The middle shell of a micro servo holds the motor, the position sensor and the gears' lower bearings. Datum: middle of the servo's underside, z up, y toward the lead. Shells 12.1 wide, 23 and 22.9 long, meet it at z 6.7 and 17.5; the upper one is 10.14 wide inside. Motor: Ø8 x 12, nose Ø3 x 0.8, face at z 15.8, y -6.05. Sensor: Ø9, flat 3.9 from its axis toward the motor, face z 15.8, y 5.4; its Ø1.4 shaft takes 30 N sideways. A Ø1 pin stands at y -0.45 from z 13.9. On it a Ø9.7 gear runs from z 17.05; another runs on the sensor shaft from z 18.35. A circuit board lies at z 3 to 3.8, slotted at x ±4.4, y 1.6. Four 1.2 mm screws pass at x ±4.45, y ±9.9. A 3.3 x 1.1 ribbon leaves at z 6.7. 300,000 a year.

Everything enters along z, so this is an ABS moulding with a gear deck near the top, cored from below.

The deck is 0.95 thick and sunk 0.75 under the upper seam, which gives the first gear its room. The gear stands on a small raised pad. The second gear stands on a cradle round the sensor shaft, cut open on the side where the first gear turns. Deck and cradle together guide the shaft in a 1.43 bore, so most of its side load stays out of the sensor.

Motor and sensor press against crush ribs in seats 2.8 deep. The motor's nose fits a 3.03 bore, which sets the gear centres whatever the ribs do. The sensor's seat has one flat, so it goes in one way only.

Pockets beside the pin's seat thin out the heavy middle. A spigot above and two tongues below locate the other shells. Two legs with pegs carry the board, and a notch 0.9 high grips the ribbon.

CAD program (build123d, mm):

```python
"""Middle case."""

from math import cos, radians, sin, tan
from build123d import *

WIDTH = 12.1
LENGTH = 23.0  # passes the 23.5 x 12.7 panel opening of the 9 g class
TOP_LENGTH = 22.9
CORNER_R = 0.7
SEAM_LOW = 6.7
SEAM_HIGH = 17.5
SEAM_BREAK = 0.1
TOWER_TOP = 28.8
COVER_DRAFT = 1.0
CASE_DRAFT = 0.5
WALL = 0.98
END_WALL = 1.1  # of both covers
CASE_WALL = 1.0
ROOF_T = 1.0
INSIDE_R, ROOT_R = 0.35, 0.2  # upright corners, and where a wall meets a floor
LEAD_IN = 0.3
SMALL_LEAD_IN = 0.15
SHELL_PLAY = 0.05
CRUSH_D, CRUSH = 0.6, 0.06  # ribs in the seats of motor and potentiometer, and what each gives
CRUSH_PITCH = 2.4  # of two ribs on the flat of the potentiometer
ROOF = TOWER_TOP - ROOF_T
SPIGOT_H = 0.5
SPIGOT_TOP = SEAM_HIGH + SPIGOT_H
GEAR_DECK, GEAR_DECK_T = 16.75, 0.95  # sunk under the upper seam
TRAY_R, SPIGOT_BREAK = 5.05, 6.6  # room round the first wheel, and the gap in the spigot beside it
SEAT_TOP = GEAR_DECK - GEAR_DECK_T
SEAT_H = 2.8  # grip on motor and potentiometer
MOTOR_WELL_D, MOTOR_HOUSING_D = 8.4, 10.3
CORING_WEB, CORING_W, CORING_R = 3.0, 9.6, 0.55  # pockets beside the centre pin
TONGUE_T, TONGUE_H, TONGUE_L = 0.4, 0.45, 15.6
LEG_X, LEG_Y, LEG_T, LEG_L = 4.4, 1.6, 1.1, 2.0  # over the board
PEG_D, PEG_H = 0.9, 0.7  # pilots of the board, on the legs
NOTCH_W, NOTCH_H = 3.5, 0.9  # squeezes the lead by 18%
SCREW_X, SCREW_Y = 8.9, 19.8  # centres
CASE_HOLE = 1.5
POST_R = 1.55
CENTRES, MOTOR_CENTRES = 5.85, 5.6  # held to 0.02
BORE_PLAY = 0.03  # of the gears on pin and shaft, and of that shaft and the motor's nose in the deck
PIN_PLAY = 0.02  # of the centre pin in its two seats
END_PLAY, SEAT_PLAY = 0.1, 0.05  # over the stack on the pin, and under each gear
OUTPUT_Y = 5.4
PIN_Y = OUTPUT_Y - CENTRES
MOTOR_Y = PIN_Y - MOTOR_CENTRES
THRUST_D, THRUST_H = 3.0, 0.25  # pad under the first gear, which keeps its gate scars off the deck
CRADLE_D, CRADLE_ANGLE = 3.6, 230.0  # bearing of the output's shaft and seat of the second gear, open toward the first
FACES = [0.9, 1.3, 1.8, 4.35]  # of the wheels
WHEEL_GAPS = [0.4, 0.5, 0.35]  # between wheels that overlap: 0.18 or more is left at the end of their float
LEVELS = [GEAR_DECK + THRUST_H + SEAT_PLAY + sum(FACES[:i] + WHEEL_GAPS[:i]) for i in range(4)]
CRADLE_TOP = LEVELS[1] - SEAT_PLAY
PIN_D = 1.0
PIN_L = 14.0
PIN_TOP = ROOF + END_PLAY
PIN_Z = PIN_TOP - PIN_L
GATE_PAD_D, GATE_PAD_Y = 1.6, -9.0  # on the gear deck, as high as the cradle
MOTOR_D, MOTOR_L = 8.0, 12.0  # with its end cap
MOTOR_NOSE_D = 3.0
POT_D = 9.0
POT_FLAT = 3.9
POT_SHAFT_D = 1.4
BOARD_BACK = SEAT_TOP - MOTOR_L
ON_BASE = (Align.CENTER, Align.CENTER, Align.MIN)
HANGING = (Align.CENTER, Align.CENTER, Align.MAX)


def level(z):
    return Plane.XY.offset(z)


def downward(z):
    return Plane((0, 0, z), x_dir=(1, 0, 0), z_dir=(0, 0, -1))


def polar(r, angle):
    return r * cos(angle), r * sin(angle)


def rims(part, z, r):
    """The round edges of radius r at height z."""
    return [e for e in part.edges().filter_by(GeomType.CIRCLE) if abs(e.arc_center.Z - z) < 1e-4 and abs(e.radius - r) < 0.01]


def drafted(outline, start, end, angle, end_r=0):
    """A prism on each face of the outline, from height start to height end, narrowing by the draft angle on the way."""
    plane = level(start) if end > start else downward(start)
    prisms = []
    for face in outline.faces():
        with BuildPart() as prism:
            extrude(level(start) * face, amount=abs(end - start), dir=plane.z_dir)
            draft([f for f in prism.faces() if abs(f.normal_at().Z) < 0.5], plane, angle)
            if end_r:
                fillet(prism.edges().group_by(Axis.Z)[-1 if end > start else 0], end_r)
        prisms.append(prism.part)
    return prisms


def corner_posts(radius):
    """Four posts round the case screws, each running out into its corner."""
    with BuildSketch() as posts:
        with GridLocations(SCREW_X + 2 * radius, SCREW_Y + 2 * radius, 2, 2):
            RectangleRounded(4 * radius, 4 * radius, radius)
    return posts.sketch


def room(width, length, post_r):
    """The inside of a shell, between its walls and its screw posts."""
    posts = corner_posts(post_r)
    with BuildSketch() as inside:
        Rectangle(width, length)
        add(posts, mode=Mode.SUBTRACT)
        fillet([v for v in inside.vertices() if abs(v.X) > width / 2 - 1e-4 or abs(v.Y) > length / 2 - 1e-4], INSIDE_R)
    return inside.sketch


def gear_room(play):
    """The inside of the top cover: square at the motor end, and round behind the output."""
    half = WIDTH / 2 - WALL - play
    square = room(2 * half, TOP_LENGTH - 2 * (END_WALL + play), POST_R + play)
    with BuildSketch() as inside:
        add(square)
        with Locations(Location((0, OUTPUT_Y), -90)):
            Rectangle(LENGTH, WIDTH, align=(Align.MAX, Align.CENTER), mode=Mode.SUBTRACT)
            Circle(half)
    return inside.sketch


def tongues(play):
    """The laps of the lower seam, one along each side."""
    with BuildSketch() as laps:
        with GridLocations(WIDTH - 2 * CASE_WALL + TONGUE_T, 0, 2, 1):
            Rectangle(TONGUE_T + 2 * play, TONGUE_L + 2 * play)
    return laps.sketch


def sector(inner, outer, start, end):
    """Part of a ring, between two angles from +x."""
    a, b = radians(start), radians(end)
    with BuildSketch() as ring:
        with BuildLine():
            ThreePointArc(polar(outer, a), polar(outer, (a + b) / 2), polar(outer, b))
            Line(polar(outer, b), polar(inner, b))
            ThreePointArc(polar(inner, b), polar(inner, (a + b) / 2), polar(inner, a))
            Line(polar(inner, a), polar(outer, a))
        make_face()
    return ring.sketch


def pot_outline(play):
    """The potentiometer's body, made larger by play all round. Its one flat lets it in one way only."""
    with BuildSketch() as outline:
        Circle(POT_D / 2 + play)
        with Locations((0, -POT_FLAT - play)):
            Rectangle(POT_D, POT_D, align=(Align.CENTER, Align.MAX), mode=Mode.SUBTRACT)
    return outline.sketch


def crush_rib():
    """A round rib with a tapered foot; the origin is its upper end."""
    with BuildPart() as rib:
        Cylinder(CRUSH_D / 2, SEAT_H - LEAD_IN, align=HANGING)
        chamfer(rib.edges().group_by(Axis.Z)[0], CRUSH_D / 4, 2 * LEAD_IN, reference=rib.faces().sort_by(Axis.Z)[0])
    return rib.part


spigot, within_spigot = gear_room(SHELL_PLAY), gear_room(SHELL_PLAY + WALL)
inside = room(WIDTH - 2 * CASE_WALL, LENGTH - 2 * CASE_WALL, POST_R)
pot_seat, laps, rib = pot_outline(2 * SHELL_PLAY), tongues(0), crush_rib()
cradle = Pos(0, OUTPUT_Y) * sector(POT_SHAFT_D / 3, CRADLE_D / 2, 90 - CRADLE_ANGLE / 2, 90 + CRADLE_ANGLE / 2)
seat_z, seat_r, rib_out = SEAT_TOP - SEAT_H, MOTOR_D / 2 + SHELL_PLAY, CRUSH_D / 2 - CRUSH
nose_r, bearing_r = (MOTOR_NOSE_D + BORE_PLAY) / 2, (POT_SHAFT_D + BORE_PLAY) / 2
with BuildPart() as case:
    with BuildSketch(level(SEAM_LOW)):
        RectangleRounded(WIDTH, LENGTH, CORNER_R)
    extrude(amount=SEAM_HIGH - SEAM_LOW, taper=CASE_DRAFT)
    chamfer(case.edges().group_by(Axis.Z)[0], SEAM_BREAK)
    # Spigot of the top cover, round the sunken gear deck
    add(drafted(spigot, SEAM_HIGH, SPIGOT_TOP, COVER_DRAFT))
    chamfer(case.edges().group_by(Axis.Z)[-1], SMALL_LEAD_IN)
    with Locations((0, PIN_Y, SEAM_HIGH)):
        Box(WIDTH, SPIGOT_BREAK, SPIGOT_H, align=ON_BASE, mode=Mode.SUBTRACT)
    with BuildSketch(mode=Mode.PRIVATE) as tray:
        add(within_spigot)
        with Locations((0, PIN_Y)):
            Circle(TRAY_R)
        fillet([v for v in tray.vertices() if abs(v.Y - PIN_Y) < SPIGOT_BREAK / 2], INSIDE_R)
    add(drafted(tray.sketch, SPIGOT_TOP, GEAR_DECK, COVER_DRAFT, ROOT_R), mode=Mode.SUBTRACT)
    with Locations((0, PIN_Y, GEAR_DECK)):
        Cylinder(THRUST_D / 2, THRUST_H, align=ON_BASE)
    with BuildSketch(level(GEAR_DECK)):
        with Locations((0, GATE_PAD_Y)):
            Circle(GATE_PAD_D / 2)
    extrude(amount=CRADLE_TOP - GEAR_DECK, taper=3 * COVER_DRAFT)
    add(drafted(cradle, GEAR_DECK, CRADLE_TOP, 2 * COVER_DRAFT))
    # Wiring bay
    with BuildSketch(mode=Mode.PRIVATE) as bay:
        add(inside)
        with Locations((0, MOTOR_Y)):
            Circle(MOTOR_HOUSING_D / 2, mode=Mode.SUBTRACT)
            Rectangle(WIDTH, LENGTH, align=(Align.CENTER, Align.MAX), mode=Mode.SUBTRACT)
        fillet(bay.vertices().group_by(Axis.Y)[0], CORING_R)
        with Locations((0, LEG_Y)), GridLocations(2 * LEG_X + LEG_T, 0, 2, 1):
            RectangleRounded(2 * LEG_T, LEG_L, INSIDE_R, mode=Mode.SUBTRACT)
    add(drafted(bay.sketch, SEAM_LOW, seat_z, COVER_DRAFT), mode=Mode.SUBTRACT)
    # Coring on both sides of the centre pin
    with BuildSketch(mode=Mode.PRIVATE) as coring:
        with Locations((0, MOTOR_Y)):
            Rectangle(CORING_W, LEG_Y - LEG_L / 2 - ROOT_R - MOTOR_Y, align=(Align.CENTER, Align.MIN))
            Rectangle(CORING_WEB, LENGTH, mode=Mode.SUBTRACT)
            Circle(MOTOR_HOUSING_D / 2 + LEAD_IN, mode=Mode.SUBTRACT)
        fillet(coring.vertices(), CORING_R)
    add(drafted(coring.sketch, seat_z, SEAT_TOP, 2 * COVER_DRAFT, ROOT_R), mode=Mode.SUBTRACT)
    # Motor well, seat and the pilot bore of the motor's nose
    with BuildSketch(Plane.YZ):
        with Locations((MOTOR_Y, 0)):
            well_top = seat_z - LEAD_IN
            Polygon((0, SEAM_LOW), (MOTOR_WELL_D / 2, SEAM_LOW), (MOTOR_WELL_D / 2 - (well_top - SEAM_LOW) * tan(radians(COVER_DRAFT)), well_top),
                    (seat_r + SHELL_PLAY / 2, seat_z), (seat_r, SEAT_TOP), (nose_r + SMALL_LEAD_IN, SEAT_TOP), (nose_r, SEAT_TOP + SMALL_LEAD_IN), (nose_r, GEAR_DECK), (0, GEAR_DECK), align=None)
    revolve(axis=Axis((0, MOTOR_Y, 0), (0, 0, 1)), mode=Mode.SUBTRACT)
    # Keyed seat of the potentiometer, and the bearing that takes the side load off it
    add(drafted(Pos(0, OUTPUT_Y) * pot_seat, seat_z, SEAT_TOP, COVER_DRAFT), mode=Mode.SUBTRACT)
    with Locations((0, OUTPUT_Y, SEAT_TOP)):
        Cylinder(bearing_r, CRADLE_TOP - SEAT_TOP, align=ON_BASE, mode=Mode.SUBTRACT)
    chamfer(rims(case, SEAT_TOP, bearing_r), LEAD_IN)
    # Crush ribs in both seats
    with Locations((0, MOTOR_Y, SEAT_TOP)), PolarLocations(MOTOR_D / 2 + rib_out, 6):
        add(rib)
    with Locations((0, OUTPUT_Y, SEAT_TOP)):
        with Locations((0, -POT_FLAT - rib_out)), GridLocations(CRUSH_PITCH, 0, 2, 1):
            add(rib)
        with PolarLocations(POT_D / 2 + rib_out, 3, angular_range=180, endpoint=True):
            add(rib)
    # Seat of the centre pin
    with Locations((0, PIN_Y, PIN_Z)):
        Cylinder((PIN_D + PIN_PLAY) / 2, PIN_L, align=ON_BASE, mode=Mode.SUBTRACT)
    chamfer(rims(case, GEAR_DECK + THRUST_H, (PIN_D + PIN_PLAY) / 2), SMALL_LEAD_IN)
    # Screw holes, tongues and the notch for the lead
    with BuildSketch(level(SEAM_LOW)):
        with GridLocations(SCREW_X, SCREW_Y, 2, 2):
            Circle(CASE_HOLE / 2)
    extrude(amount=SEAM_HIGH - SEAM_LOW, taper=CASE_DRAFT, mode=Mode.SUBTRACT)
    add(drafted(laps, SEAM_LOW, SEAM_LOW - TONGUE_H, 5))
    with Locations((0, LENGTH / 2, SEAM_LOW)):
        Box(NOTCH_W, 3 * CASE_WALL, NOTCH_H, align=ON_BASE, mode=Mode.SUBTRACT)
    # Two legs, tied to the tongues, carry the board on pointed pegs
    with BuildSketch(mode=Mode.PRIVATE) as legs:
        with Locations((0, LEG_Y)), GridLocations(2 * LEG_X, 0, 2, 1):
            RectangleRounded(LEG_T, LEG_L, INSIDE_R)
    add(drafted(legs.sketch, SEAM_LOW, BOARD_BACK, CASE_DRAFT))
    with Locations((0, LEG_Y, SEAM_LOW)), GridLocations(2 * LEG_X + LEG_T, 0, 2, 1):
        Box(2 * TONGUE_T, LEG_L - INSIDE_R, TONGUE_H, align=HANGING)
    with Locations((0, LEG_Y, BOARD_BACK)), GridLocations(2 * LEG_X, 0, 2, 1):
        Cylinder(PEG_D / 2, PEG_H, align=HANGING)
    chamfer(case.edges().group_by(Axis.Z)[0], ROOT_R)

result = case.part
```
